Needed: 5,000 a year of the stiff core inside the vane of a small air drive. A soft seal is moulded over it later and fills the gaps to the walls.

Datum: shaft axis and the chamber's mid-plane, z rearward.
- Chamber: Ø18, walls at z ±5. The seal needs about 1 mm at each wall and at the bore.
- A fixed divider's rubber lip runs on the hub at Ø8 through 180°, and must not leak or wear there.
- Shaft: spline of 12 teeth, module 0.4, crests Ø4.9, roots Ø4.0, z −3.1 to 2.9, rear ends chamfered. Two teeth are flattened 2.1 from the axis, on the vane's side. Behind the spline the shaft is Ø3.9.
- The core is pressed on from behind and must end up centred between the walls, without play.
- Load: 8 bar on either flank in turn, 0.2 N m to the shaft, three cycles a second.

A spline, a blade and a running surface in one small piece suit injection moulding, and PA6-GF30 is stiff enough. At 8 bar the blade's root carries 0.8 × 10 × 5²/2 = 100 N mm. A blade 2 mm thick and 7.8 wide sees 19 MPa there, with R0.6 at the corners.

The hub has no draft and is parted at its front face, so no line crosses the surface on which the lip runs. The core is 7.8 wide and reaches R7.8, which leaves the seal 1.1 mm at each wall and 1.2 at the bore.

The splined bore is Ø4.86 at its largest, 0.04 tight on the crests, with a lead-in in front. Behind, it narrows to Ø4.2, and this shoulder seats on the chamfered tooth ends and fixes the core midway. A flat in the bore matches the shaft's, so it goes on one way only.

The part in FreeCAD (millimetres):

```python
"""Vane core. The divider's lip runs on the hub, which is therefore straight, and moulded in one polished bore without a parting line."""

import math
import FreeCAD as App
import Part
from FreeCAD import Vector

LEAD = 0.3  # lead-in chamfers
PLAY = 0.04
HUB_D = 8
CHAMBER_W = 10
CHAMBER_Z = 5.6  # front wall; like SPLINE_TO, counted from the drive's mounting face, 10.6 in front of the mid-plane
SPLINE_D = 4.9
SPLINE_TO = 13.5
SPLINE_TEETH, SPLINE_MODULE, SPLINE_SHIFT, SPLINE_PRESSURE = 12, 0.4, 0.25, 20
MASTER_FLAT = 2.1  # across two teeth, on the blade's side: the vane goes on one way only
CORE_W, BLADE_T, BLADE_R, BLADE_ROOT = 7.8, 2, 7.8, 0.6
HUB_MINOR, HUB_MAJOR, HUB_BACKLASH, HUB_PASS = 4.4, 4.86, 0.02, 4.2  # pressed on the spline's crests until it seats on their ends
VANE_Z = CHAMBER_Z + CHAMBER_W / 2


def polar(radius, angle):
    return Vector(radius * math.cos(math.radians(angle)), radius * math.sin(math.radians(angle)), 0)


def spline_outline(minor, major, backlash=0):
    """Involute spline between two diameters, with a gap on +x."""
    pressure = math.radians(SPLINE_PRESSURE)
    base = SPLINE_MODULE * SPLINE_TEETH * math.cos(pressure)

    def half_tooth(d):
        roll = math.acos(min(1, base / d))
        at_pitch = (math.pi / 2 + 2 * SPLINE_SHIFT * math.tan(pressure)) / SPLINE_TEETH
        return math.degrees(at_pitch + math.tan(pressure) - pressure - math.tan(roll) + roll + backlash / d)

    step = 360 / SPLINE_TEETH
    flank = (minor, (minor + major) / 2, major)
    edges = []
    for tooth in ((k + 0.5) * step for k in range(SPLINE_TEETH)):
        rise, fall = [[polar(d / 2, tooth + side * half_tooth(d)) for d in flank] for side in (-1, 1)]
        edges += [
            Part.Arc(*rise).toShape(),
            Part.Arc(rise[-1], polar(major / 2, tooth), fall[-1]).toShape(),
            Part.Arc(*reversed(fall)).toShape(),
            Part.Arc(fall[0], polar(minor / 2, tooth + step / 2), polar(minor / 2, tooth + step - half_tooth(minor))).toShape(),
        ]
    return Part.Face(Part.Wire(edges))


def hub_bore():
    """The spline with its master flat on +x: a lead-in in front, and behind a seat for the chamfered ends of the shaft's teeth."""
    front, seat = -CORE_W / 2, SPLINE_TO - VANE_Z
    length = seat - front
    outline = spline_outline(HUB_MINOR, HUB_MAJOR, HUB_BACKLASH).translated(Vector(0, 0, front))
    bore = outline.extrude(Vector(0, 0, length))
    bore = bore.cut(Part.makeBox(HUB_D, HUB_D, length, Vector(MASTER_FLAT + PLAY, -HUB_D / 2, front)))
    seat_r = SPLINE_D / 2 - LEAD
    bore = bore.common(Part.makeCone(seat_r + length, seat_r, length, Vector(0, 0, front)))

    lead_in = (SPLINE_D + LEAD - HUB_PASS) / 2
    cone = Part.makeCone((SPLINE_D + LEAD) / 2, HUB_PASS / 2, lead_in, Vector(0, 0, front))
    shaft_pass = Part.makeCylinder(HUB_PASS / 2, CORE_W - lead_in, Vector(0, 0, front + lead_in))
    return bore.fuse(cone).fuse(shaft_pass).removeSplitter()


core = Part.makeCylinder(HUB_D / 2, CORE_W, Vector(0, 0, -CORE_W / 2))
blade = Part.makeBox(BLADE_R, BLADE_T, CORE_W, Vector(0, -BLADE_T / 2, -CORE_W / 2))
core = core.fuse(blade).removeSplitter()
roots = [e for e in core.Edges if e.BoundBox.ZLength > CORE_W / 2 and 0 < e.CenterOfMass.x < HUB_D / 2]
core = core.makeFillet(BLADE_ROOT, roots)
core = core.cut(hub_bore())

result = core.removeSplitter()
Part.show(result)
```
